The magnetic core of a servo rotor is built up from thin sheets, 56 mm in all. Design the sheet, one shape for the whole core.
- It presses onto a knurled steel shaft seat, 32.08 mm across.
- Ten magnets, 18 mm wide, flat underneath and 4 mm high in the middle, are bonded round it. A 0.3 mm tape goes over them. The stator's bore is 74 mm, and 0.7 mm of air must remain.
- The magnets must find their places without a jig.
- Against cogging, the rear half of the core carries its magnets 3° further round than the front half. Both halves are pressed on over the same straight guide pins.
- Peak torque 21.5 N m, top speed 3000 rpm. Iron that carries little flux should go, to lower the inertia.
- 20,000 motors a year.

More than two million sheets a year call for a progressive die. M400-50A strip, 0.5 mm thick, makes 112 sheets per core, and its bonding varnish turns them into two packs.

The air gap sets the outline: 37 - 0.7 - 0.3 - 4 = 32 mm from the axis to each flat magnet seat. Ribs 0.8 mm high between the seats locate the magnets, with 0.3 mm free on each side. The bore is 32 mm, so the knurl bites by 0.08.

Ten holes of 7 mm lie on a 48 mm circle under the poles, where the flux parts to both sides. They leave about 4.5 mm of iron to the bore and to the seat, take 165 g out of the core, and lower its inertia by almost 1 kg cm².

The holes also set the 3°. They sit 1.5° off the pole centres, so the second pack, turned over on the same pins, has its poles 3° further round.

The model, in build123d:

```python
"""Rotor lamination. The sheets are bonded into two packs, which are pressed on over guide pins in their holes.

The holes lie half the skew off the poles, so that turning the second pack over gives the skew."""

import math
from build123d import *

SHEET = 0.5
POLES = 10
CORE_BORE = 32
CORE_FLAT = 32  # from the axis to a magnet's seat
CORE_RIB_H = 0.8
CORE_HOLE_D, CORE_HOLE_PCD = 7, 48  # one under each pole; they bring the inertia of the whole rotor, with shaft and magnets, to 11.2 kg cm2
MAGNET_W = 18
ROW_SKEW = 3  # half a cogging period


def polar(radius, angle):
    return radius * math.cos(math.radians(angle)), radius * math.sin(math.radians(angle))


def circle_of(diameter, count, first):
    return [polar(diameter / 2, first + 360 * k / count) for k in range(count)]


def turned_by(point, angle):
    c, s = polar(1, angle)
    return point[0] * c - point[1] * s, point[0] * s + point[1] * c, *point[2:]


CORE_HOLES = circle_of(CORE_HOLE_PCD, POLES, ROW_SKEW / 2)


def outline(points):
    """A face from corners (x, y) or (x, y, radius)."""
    with BuildSketch() as flat:
        with BuildLine():
            Polyline(*[p[:2] for p in points], close=True)
        make_face()
        for radius in sorted({p[2] for p in points if len(p) > 2 and p[2]}):
            spots = [Vector(p[:2]) for p in points if len(p) > 2 and p[2] == radius]
            fillet([v for v in flat.vertices() if any((Vector(v) - s).length < 1e-6 for s in spots)], radius)
    face = flat.sketch.face()
    return face if face.normal_at().Z > 0 else -face


def rotor_sheet_corners():
    """Ten magnet seats with a locating rib between each two."""
    side, top = MAGNET_W / 2 + 0.3, CORE_FLAT + CORE_RIB_H
    pole = [(top, -side, 0.3), (CORE_FLAT, -side, 0.25), (CORE_FLAT, side, 0.25), (top, side, 0.3)]
    return [turned_by(p, 360 * k / POLES) for k in range(POLES) for p in pole]


with BuildPart() as sheet:
    with BuildSketch():
        add(outline(rotor_sheet_corners()))
        Circle(CORE_BORE / 2, mode=Mode.SUBTRACT)
        with Locations(*CORE_HOLES):
            Circle(CORE_HOLE_D / 2, mode=Mode.SUBTRACT)
    extrude(amount=SHEET)

result = sheet.part
```
